An infrared receiver sits on a circuit board under the roof of a household robot. This part covers it.
- It fills an opening of 19.5 x 41 mm with 8.5 mm corners, in a roof 2 mm thick. Datum: centre of the opening, on the outer face.
- It lies flush with that face.
- It passes infrared light from a remote and hides the board from view.
- The board's face is 8.4 mm below the datum. Keep at least 4 mm clear above it.
- Neighbours under the roof leave 13 mm from the datum along the short side, and more along the long side.
- A thumb may press on it with 20 N from outside.
- Spray and damp air reach the outside.
- 30,000 a year.

Polycarbonate can be dyed so that it looks black and still passes infrared, and it stands a thumb's press. The part is injection moulded in a polished cavity.

The visible face is 19.2 x 40.7 mm, which leaves 0.15 mm all round in the opening. Below the roof a flange 1 mm thick reaches 1.5 mm past the opening on every side. It carries the glue out of sight and sets the face flush.

The glued ring has about 165 mm². A press of 20 N pulls on it with 20 / 165 = 0.12 MPa, which is little for an adhesive.

The middle is hollowed from below by 1.5 mm, so the receiver looks through 1.5 mm of plastic. The whole part is 3 mm deep and stays well clear of the board.

The model, in FreeCAD:

```python
"""Dark window.

The brief's datum lies at x = 71, y = 0, z = 64. x runs along the short side, and z points out of the roof.
"""

import math

import FreeCAD as App
import Part
from FreeCAD import Vector

TOP_Z = 64
WINDOW_X, WINDOW_L, WINDOW_W, WINDOW_R = 71, 19.5, 41, 8.5
WALL = 2
DRAFT = 1
ROOF_Z = TOP_Z - WALL


def centred(x, y, length, width, r, z):
    x0, x1 = x - length / 2, x + length / 2
    y0, y1 = y - width / 2, y + width / 2
    up = Vector(0, 0, 1)
    return Part.Wire([
        Part.makeLine(Vector(x0 + r, y0, z), Vector(x1 - r, y0, z)),
        Part.makeCircle(r, Vector(x1 - r, y0 + r, z), up, 270, 360),
        Part.makeLine(Vector(x1, y0 + r, z), Vector(x1, y1 - r, z)),
        Part.makeCircle(r, Vector(x1 - r, y1 - r, z), up, 0, 90),
        Part.makeLine(Vector(x1 - r, y1, z), Vector(x0 + r, y1, z)),
        Part.makeCircle(r, Vector(x0 + r, y1 - r, z), up, 90, 180),
        Part.makeLine(Vector(x0, y1 - r, z), Vector(x0, y0 + r, z)),
        Part.makeCircle(r, Vector(x0 + r, y0 + r, z), up, 180, 270),
    ])


def window_outline(z, grow=0):
    return centred(WINDOW_X, 0, WINDOW_L + 2 * grow, WINDOW_W + 2 * grow, WINDOW_R + grow, z)


def prism(grow, z0, z1, draft=DRAFT):
    """Extrudes the window outline from z0 to z1; it narrows toward z1 by the draft."""
    outline = window_outline(z0, grow)
    if not draft:
        return Part.Face(outline).extrude(Vector(0, 0, z1 - z0))
    inset = abs(z1 - z0) * math.tan(math.radians(draft))
    return Part.makeLoft([outline, window_outline(z1, grow - inset)], True, True)


window = prism(-0.15, ROOF_Z, TOP_Z, 0)
window = window.fuse(prism(1.5, ROOF_Z - 1, ROOF_Z, 0)).removeSplitter()  # glue flange
window = window.cut(prism(-1.5, ROOF_Z - 1, ROOF_Z + 0.5))

result = window
Part.show(result)
```
